- Connects a glass lifter's cup frame to its hub, and locks the frame at every quarter turn.
- Datum: hub axis and the disc's rear face.
- Hub: body 100 across; a flange with six 11 mm holes on a 122 circle lies on the disc's front.
- Frame: two horizontal 50 mm square tubes against the front, centred 125 above and below the axis.
- Lock: a 16 mm pin, 140 from the axis, enters 8 mm from behind. It works in hardened bushes of 24 outside, 17 bore and 12 long.
- Loads: 590 N m on the lock from an off-centre pane; 6.6 kN along the axis when the pane hangs face down.
- One per machine, 200 a year.

The pin needs four accurate, hard seats, but the rest of the disc does not. So the disc is 12 mm S235, laser-cut, and only the four bush holes are reamed, to 23.97, so that the 24 mm bushes press in. The bushes are as long as the disc is thick and sit flush.

The pin carries 590 N m / 0.14 m = 4.2 kN, which the bush spreads to 15 MPa on the disc. A diameter of 335 leaves 15 mm of steel outside the bushes, and reaches past the far side of both tubes for welding.

Face down, half the load, 3.3 kN, crosses 47 mm from the nearest screws, 53 above or below the axis, to a tube: 155 N m, or 32 MPa on a 200 mm width.

The hub drops through a 100.4 hole. Its six M10 threads are tapped after welding, which keeps them clean.

CAD program (build123d, mm):

```python
"""Index disc."""

import math
from build123d import *

DISC_D = 335
INDEX_R = 140
INDEX_T = 12
INDEX_HOLE = 23.97
HUB_D = 100
HUB_PCD = 122


def sin(degrees):
    return math.sin(math.radians(degrees))


def cos(degrees):
    return math.cos(math.radians(degrees))


def ring(diameter, count, start=0):
    return [(diameter / 2 * cos(start + k * 360 / count), diameter / 2 * sin(start + k * 360 / count)) for k in range(count)]


def rod(diameter, start, end, mode=Mode.ADD):
    way = Vector(end) - Vector(start)
    add(Solid.make_cylinder(diameter / 2, way.length, Plane(start, z_dir=way)), mode=mode)


def holes(diameter, spots):
    """Through holes along z."""
    with Locations(*spots):
        Hole(diameter / 2)


with BuildPart() as part:
    rod(DISC_D, (0, 0, 0), (0, 0, INDEX_T))
    holes(HUB_D + 0.4, [(0, 0)])
    holes(10, ring(HUB_PCD, 6))
    holes(INDEX_HOLE, ring(2 * INDEX_R, 4))

result = part.part
```
